Above the front of a robot's base plate, a lidar of 190 g and 76 mm diameter must be held so that it can be lowered out for service through an opening 80 mm wide and 88 long. Measured from the lidar's axis, forwards positive, the opening runs from 40 to −48. The base plate has M4 threads at 50 mm to each side, reached from below. The lidar stands on four M3 spacers on a 40 × 40 mm square. A 10 g floor sensor hangs below, on two M3 screws 34 mm apart and 35.3 ahead. Castor plates begin 60 mm to each side, and the base ends 49 ahead. The scan must stay level. One per robot, 500 a year.

Everything mounts on one level, so the bracket stays a flat plate: 2 mm aluminium, laser cut and tumbled, with no bend to tilt the scan. Under the 2 N of lidar and sensor, a plate 84 mm wide on a 100 mm span sags about 0.01 mm.

The width is squeezed from both sides. The screws at ±50 need metal around them, and the castor plates start at 60, so I make it 114 mm and keep 3 mm clear. Lengthwise it reaches 42 mm each way. That leaves 5 mm of metal ahead of the floor sensor's holes and stays inside the base's edge.

Two 4.5 mm holes take the fixing screws and six of 3.4 mm the lidar and sensor. With two screws out, both instruments come down together. The corners have a 20 mm radius.

The model, in FreeCAD:

```python
"""Lidar bracket. Screwed under the base plate: with the cover below it off, the lidar drops out on the bracket, and all other covers stay.
The part's origin is on the lidar's axis, at the bracket's underside; forwards is -y."""

import math
import FreeCAD as App
import Part
from FreeCAD import Vector

LIDAR_Y = -238
CLIFF_DIP = 25
LIDAR_FEET = 100
LIDAR_SCREWS = (40, 40)
CLIFF_R = 269
CLIFF_PITCH = 34
LIDAR_BRACKET = (114, 84, 20)
SHELF_T = 2
CLEAR = {3: 3.4, 4: 4.5, 5: 5.5, 6: 6.6, 8: 9}  # ISO 273, medium


def tan(angle):
    return math.tan(math.radians(angle))


def corners(pitch, at=(0, 0)):
    return [(at[0] + i * pitch[0] / 2, at[1] + j * pitch[1] / 2) for j in (-1, 1) for i in (1, -1)]


def pair(dx, dy, at=(0, 0)):
    return [(at[0] + s * dx / 2, at[1] + s * dy / 2) for s in (1, -1)]


def cliff_screws():
    """The middle floor sensor's screws. It is under the lidar's bracket, and so a little further along its beam."""
    return pair(CLIFF_PITCH, 0, (0, -(CLIFF_R + SHELF_T / tan(CLIFF_DIP))))


def card(width, length, radius, t):
    box = Part.makeBox(width, length, t, Vector(-width / 2, -length / 2, 0))
    upright = [e for e in box.Edges if e.BoundBox.ZLength > t / 2]
    return box.makeFillet(radius, upright)


def plate(flat, t, *holes):
    """A flat piece; holes: (diameter, places)."""
    drills = [Part.makeCylinder(d / 2, t + 2, Vector(x, y, -1)) for d, points in holes for x, y in points]
    return flat.cut(drills)


result = plate(
    card(*LIDAR_BRACKET, SHELF_T),
    SHELF_T,
    (CLEAR[4], pair(LIDAR_FEET, 0)),
    (CLEAR[3], corners(LIDAR_SCREWS) + [(x, y - LIDAR_Y) for x, y in cliff_screws()]),
)
Part.show(result)
```
